- Purpose: hold the plug-in points for power, signals, paint and air in the rear wall of a machine booth.
- Wall: a 1.5 mm steel sheet with a window 248 × 46 mm. Datum is the window's centre. Four 5.5 mm holes lie at ±138 across and ±24 up. The plate sits behind the sheet.
- Four electrical sockets: shell 32 mm, flange 40 mm square, four M3 screws on a 32 mm square.
- Two hose unions: thread M12 × 1, collar 18 mm.
- All six are reached through the window from outside.
- Loads: plugs pushed home by hand, and the pull of hanging cables.
- Nobody can hold a nut behind it once it is fitted.
- Indoors, dry. 12 needed a year.

No nuts can be held behind the plate, so it has to carry its own threads, and that sets the thickness. At 5 mm an M3 thread has ten turns, the M5 wall screws six and the M12 × 1 unions five. The wall's 1.5 sheet could hold none of them.

It is a flat laser-cut plate of S235, 300 × 70, with the holes tapped afterwards. It overlaps the window by 26 at the ends and 12 above and below.

The sockets stand in one row at 46 pitch. That leaves 6 between their flanges and 13.5 of metal between the 32.5 holes. The two unions follow at 28 pitch, and their 18 collars stay inside the window.

Zinc plating of 5 µm protects the steel and is thin enough for the threads, so nothing needs the masking that a powder coat would.

The model, in CadQuery:

```python
"""Service plate, drawn lying on its back. Seen from outside the booth, x runs to the right and y up from the window's centre; z = 0 is the back, and the wall's sheet lies on z = 5."""

import cadquery as cq

SERVICE_PLATE = (300, 70, 5)
PORT_HOLE = 12
PLUG_D = 32
PLUG_BOLTS = 32


def grid(xs, ys):
    return [(x, y) for x in xs for y in ys]


def both(v):
    return -v, v


PLUG_SCREWS = grid(both(PLUG_BOLTS / 2), both(PLUG_BOLTS / 2))

SERVICE_SCREWS, SERVICE_PLUGS, SERVICE_PORTS = grid(both(138), both(24)), grid((-100, -54, -8, 38), [0]), grid((82, 110), [0])

result = (
    cq.Workplane("XY")
    .box(*SERVICE_PLATE, centered=(True, True, False))
    .edges("|Z").edges(">X or >Y").fillet(4)
    .faces(">Z").workplane(origin=(0, 0, 0))
    .pushPoints(SERVICE_SCREWS).hole(5)
    .pushPoints(SERVICE_PLUGS).hole(PLUG_D + 0.5)
    .pushPoints(SERVICE_PORTS).hole(PORT_HOLE)
    .pushPoints([(x + dx, y + dy) for x, y in SERVICE_PLUGS for dx, dy in PLUG_SCREWS]).hole(3)
)
```
